If a sewing carriage overruns, it must hit rubber before it hits anything hard. This part holds the rubber buffer at the end of the carriage's travel.

The buffer is 25 mm in diameter with an M8 stud 12 mm long. Its axis runs parallel to a steel beam, 40.9 mm in front of the beam's flat face, in line with the edge of the carriage plate. The part stands on that face. At the right-hand end of travel the buffer and the part both enter a notch in the carriage plate's edge, 30 mm deep and 33 mm wide, measured across the part's width. The worst hit is 21 kg at 0.37 m/s with the motor still pushing; allow 1,500 N along the buffer's axis. Two are fitted to each machine, one at each end of travel, so plan for 400 a year.

The buffer pushes square to a plate that stands out from the beam, so thickness counts most. I laser-cut the part from 12.7 mm S235 plate and weld its end to the beam.

The load acts 40.9 mm from the weld: 1,500 × 40.9 = 61 N m. A section 28 mm wide and 12.7 mm thick has a modulus of 753 mm³, which gives 81 N/mm², about a third of yield.

The thickness also takes the whole 12 mm stud in a tapped M8 hole, so no nut stands out behind. The 28 mm width backs the full 25 mm of rubber and clears the carriage's notch by 2.5 mm on either side. The tab ends 12.5 mm past the hole, level with the buffer's rim, and its two free corners are rounded to 5 mm.

The model, in CadQuery:

```python
"""Cross buffer tab: the origin is on the buffer's axis, on the face that the buffer sits against; the beam's face is at x = -40.85."""

import cadquery as cq

PLATE_13 = 12.7
GUIDE_FACE = 2605
PAD_SEAT = 6.5
BEAM_FACE = GUIDE_FACE + PAD_SEAT
GUIDE_HEIGHT = 28
BUFFER_D = 25
CARRIAGE_Y = GUIDE_FACE - GUIDE_HEIGHT - PLATE_13
CROSS_TAB_WIDTH = 28
CROSS_STOP_Y = CARRIAGE_Y + PLATE_13 / 2

tab = (
    cq.Workplane("XY", origin=(CROSS_STOP_Y - BEAM_FACE, 0, 0))
    .box(
        BUFFER_D / 2 + BEAM_FACE - CROSS_STOP_Y,
        CROSS_TAB_WIDTH,
        PLATE_13,
        centered=(False, True, False),
    )
    .edges("|Z and >X")
    .fillet(5)
    .faces(">Z")
    .workplane(origin=(0, 0, 0))
    .hole(8)
)

result = tab
```
